The forks of a 1.5 t truck are tilted by a short hydraulic cylinder, with one pin at each end. Both joints are the same, so one pin should serve: 200 a year.

From the pin's middle, the cylinder's eye reaches 15 mm each way and has a 25 mm bore. A welded lug stands on either side, from 16 to 36 mm out, also bored 25 mm. Outside each lug lies a shim pack, nominally 2 mm, that the pin has to retain. Lug positions vary with welding, so the packs are made up on the truck.

At the relief pressure the cylinder pushes with 43.6 kN. It turns through a few degrees, slowly. The pin must be removable with hand tools.

The bore fixes the diameter at 25 mm, so strength has to come from the steel. Each lug takes 21.8 kN. Between the middle of a lug and the middle of half the eye is 18.5 mm, which gives 403 N·m and 264 MPa in bending. Shear is only 45 MPa. Ordinary carbon steel would have little left for shocks, so I use 42CrMo4.

The shank is turned 0.04 mm under 25 so that it slides in by hand. A circlip groove at each end, 23.9 mm in diameter and 1.3 mm wide, holds the shims. The grooves' inner edges are 2 × (36 + 2) = 76 mm apart.

Beyond the grooves the pin carries on to an overall 87 mm, with chamfered ends. It is symmetrical, so it fits either way round, and two chuckings make it.

CAD program (build123d, mm):

```python
"""Tilt pin."""

import math
from build123d import *

LUG_T = 20
PIN_D = 25
CLEVIS_X = 16
LUG_SHIM = 2  # a pack between a welded lug and the circlip beside it, made up between 0 and 4
F7 = -0.04
CIRCLIP = {25: (23.9, 1.2), 35: (33, 1.5)}  # DIN 471: groove, thickness


def figure(*points):
    """A face through corners (x, y) or (x, y, radius)."""
    spots, stretches = [Vector(p[0], p[1]) for p in points], []
    for k, here in enumerate(spots):
        back, ahead = (spots[k - 1] - here).normalized(), (spots[(k + 1) % len(spots)] - here).normalized()
        radius = points[k][2] if len(points[k]) > 2 else 0
        half = math.acos(max(-1, min(1, back.dot(ahead)))) / 2
        run = radius / math.tan(half)
        stretches.append((here + back * run, here + (back + ahead).normalized() * (radius / math.sin(half) - radius), here + ahead * run) if radius else (here,))
    edges = []
    for this, following in zip(stretches, stretches[1:] + stretches[:1]):
        edges += [Edge.make_three_point_arc(*this)] if len(this) > 1 else []
        edges += [Edge.make_line(this[-1], following[0])] if (this[-1] - following[0]).length > 1e-6 else []
    face = Face(Wire(edges))
    return face if face.normal_at().Z > 0 else -face


def turned(*steps, mode=Mode.ADD):
    """Revolves an outline of (diameter, z) or (diameter, z, radius) about the z axis."""
    revolve(Plane.XZ * figure(*[(s[0] / 2, *s[1:]) for s in steps]), Axis.Z, mode=mode)


def circlip_groove(d, z, fit=0):
    """Corners for turned(): the groove of a DIN 471 ring that stands on z."""
    groove, thick = CIRCLIP[d]
    return [(d + fit, z), (groove, z), (groove, z + thick + 0.1), (d + fit, z + thick + 0.1)]


d = PIN_D
grip = 2 * (CLEVIS_X + LUG_T + LUG_SHIM)

half = [*circlip_groove(d, grip / 2, F7), (d + F7, grip / 2 + 4.5), (d - 2, grip / 2 + 5.5), (0, grip / 2 + 5.5)]
with BuildPart() as pin:
    turned(*[(size, -z) for size, z in reversed(half)], *half)

result = pin.part
```
